A hand-turned shaft passes through a transformer's cover to its tap switch. Your part carries, seals and indexes it; z starts at the cover's top. The cover is 6 mm thick with a 36.5 mm hole. Below it a 54 mm gasket is squeezed to 3.2 mm. A ring nut (z 0 to 24) and a weather cap above it both use M36 x 1.5. A 12 mm aluminium plate with a 30 mm bore hangs from your part, underside at z -26. The 12 mm shaft has O-rings at z 3 and 15. A 16 mm spring, 30 mm long, stands on the pinion at z -34 and pulls the shaft down with 20 N. The handle's hub is 23 mm wide, down to z 31.5. Its 4 mm cross pin at z 36.5 sticks out on one side only; it must lock in five positions, 60° apart, and come free when lifted 8 mm. 600 a year.

One brass turning does the whole job. Brass is a good plain bearing, and needs no coating in rain or oil. The plate's spigot, the spring pocket and the shaft's bore are cut in one chucking, so the pinion runs true to the plate.

A 54 mm flange, 4.8 mm thick, presses the gasket up under the cover. Below it the spigot is 30.06 mm, a press fit in the plate. The spring pocket is 18 mm wide and ends at z -4, 30 mm above the pinion. From there a 12 mm bore runs past both O-rings, and a cone at its top leads them in.

The crown, 33 mm across, lets the cap's thread pass. Its five notches are 4.2 mm wide and 7.5 mm deep, from z 42. Lifted 8 mm, the pin clears them by 0.5 mm. Lead-ins of 1.5 mm help it to drop home.

CAD program (CadQuery, mm):

```python
"""Tap gland."""

from math import cos, radians, sin
import cadquery as cq

SQUEEZED = {2: 1.6, 3: 2.4, 4: 3.2, 5: 4, 8: 6, 10: 8}
GLAND_SEAL = 4
PIN_D = 4
EDGE = 0.5
UNDERCUT = {0.7: 0.55, 1: 0.8, 1.5: 1.15, 1.75: 1.3, 2: 1.5, 2.5: 1.8}
COVER_T = 6
TAP_STEP = 60
TAP_LIFT = 8
GLAND_D = 36
GLAND_PITCH = 1.5
GLAND_FOOT_Z = -26
GEAR_PLATE_T = 12
CROWN_Z = (32, 42)
INDEX_Z = 36.5
GLAND_SPIGOT, GLAND_PRESS, GLAND_FLANGE, GLAND_POCKET, CROWN_D, CROWN_BORE, NOTCH_W, NOTCH_LEAD = 30, 0.06, 54, 18, 33, 24, 4.2, 1.5
NOTCH_ANGLES = [-90 + angle for angle in range(-2 * TAP_STEP, 3 * TAP_STEP, TAP_STEP)]
SHAFT_D = 12
SHAFT_SPRING_L = 30


def polar(radius, angle):
    return radius * cos(radians(angle)), radius * sin(radians(angle))


def mirrored(half):
    """The points of a symmetric outline, from those of its right half."""
    return [*half, *[(-u, v) for u, v in reversed(half) if u]]


def radial(angle, z):
    """An upright plane through the axis that looks out at that angle."""
    return cq.Plane(origin=(0, 0, z), xDir=(*polar(1, angle + 90), 0), normal=(*polar(1, angle), 0))


spigot, flange, bore, pocket, crown, room = (GLAND_SPIGOT + GLAND_PRESS) / 2, GLAND_FLANGE / 2, SHAFT_D / 2, GLAND_POCKET / 2, CROWN_D / 2, CROWN_BORE / 2
foot, (low, top), seat = GLAND_FOOT_Z, CROWN_Z, -COVER_T - SQUEEZED[GLAND_SEAL]
shoulder, spring = foot + GEAR_PLATE_T, foot - TAP_LIFT + SHAFT_SPRING_L
outside = [(spigot - EDGE, foot), (spigot, foot + 1), (spigot, shoulder), (flange, shoulder), (flange, seat), (GLAND_D / 2, seat),
           (GLAND_D / 2, low - UNDERCUT[GLAND_PITCH]), (crown, low), (crown, top)]
inside = [(room, top), (room, low - 1), (bore + 1, low - 1), (bore, low - 4), (bore, spring), (pocket, spring), (pocket, foot)]  # the cone leads the O-rings in
part = cq.Workplane("XZ").polyline(outside + inside).close().revolve(360, (0, 0, 0), (0, 1, 0))

notch = mirrored([(NOTCH_W / 2, INDEX_Z - PIN_D / 2 - top), (NOTCH_W / 2, -NOTCH_LEAD), (NOTCH_W / 2 + NOTCH_LEAD, 0)])
for angle in NOTCH_ANGLES:  # a notch for each position
    part = part.cut(cq.Workplane(radial(angle, top)).polyline(notch).close().extrude(GLAND_D))

result = part
```
